- Four posts carry an earthed steel control case above an aluminium carrier that lies at welding potential. No current may pass between the two.
- Datum: the carrier's upper face. At each post it has an 8 mm hole through a 6 mm web.
- An M5 × 25 screw comes up through a separate 3 mm insulating washer under the web, then through the post, into a nut in the case's floor. The nut's thread ends 4 mm above the case's underside. The screw is at the case's potential.
- Screws stand up to 3 mm below the case.
- Load: a 3 kg case on four posts, plus about 2 kN of clamping force from each screw.
- 400 a year.

The post must keep apart not only the two bodies but also the screw and its hole, because the screw is earthed with the case. So it has a sleeve as well as a body, both turned in phenolic laminate.

The body is 14 mm across and 12 mm high. That height follows from the screw: 25 less 3 for the washer, 6 for the web and 4 for the nut leaves 12 mm, so the whole thread is used. It also leaves about 9 mm of air under the case's screws.

The sleeve is 7.8 mm across and reaches 5.5 mm into the 6 mm web. It therefore never lifts the washer, and 1.15 mm of laminate surrounds the 5.5 mm bore.

At 2 kN of clamping force the body's chamfered foot, which bears on the web from 8 to 13 mm across, sees 2000 / 82 = 24 N/mm². The laminate bears that without creeping loose.

CAD program (build123d, mm):

```python
"""Case post, drawn upside down: z = 0 is the end under the case, and the carrier's upper face lies at z = 12."""

from build123d import *

CLEARANCE = {2.5: 2.9, 3: 3.4, 4: 4.5, 5: 5.5, 6: 6.6, 8: 9.0}
LEAD_IN = 0.5
POST_D = 14
POST_L = 12
POST_HOLE = 8
POST_WEB = 6


def half_section(points, plane=Plane.XZ):
    with BuildSketch(plane) as sketch:
        with BuildLine():
            Polyline(*points, close=True)
        make_face()
    return sketch.sketch


def turn(points, mode=Mode.ADD):
    """Revolves (radius, z) points about Z."""
    revolve(half_section(points), Axis.Z, mode=mode)


def rod_outline(d, z0, z1, edge=LEAD_IN):
    return [(d / 2 - edge, z0), (d / 2, z0 + edge), (d / 2, z1 - edge), (d / 2 - edge, z1)]


def solid_of(outside, inside=None):
    """The half section between an outside and an inside line, both listed upward."""
    return outside + (inside or [(0, outside[0][1]), (0, outside[-1][1])])[::-1]


POST_SPIGOT, POST_TOP = POST_HOLE - 0.2, POST_L + POST_WEB - 0.5
POST_OUTSIDE = [*rod_outline(POST_D, 0, POST_L), (POST_SPIGOT / 2, POST_L), *rod_outline(POST_SPIGOT, POST_L, POST_TOP, 0.3)[2:]]
POST_INSIDE = [(CLEARANCE[5] / 2, 0), (CLEARANCE[5] / 2, POST_TOP)]

with BuildPart() as part:
    turn(solid_of(POST_OUTSIDE, POST_INSIDE))

result = part.part
```
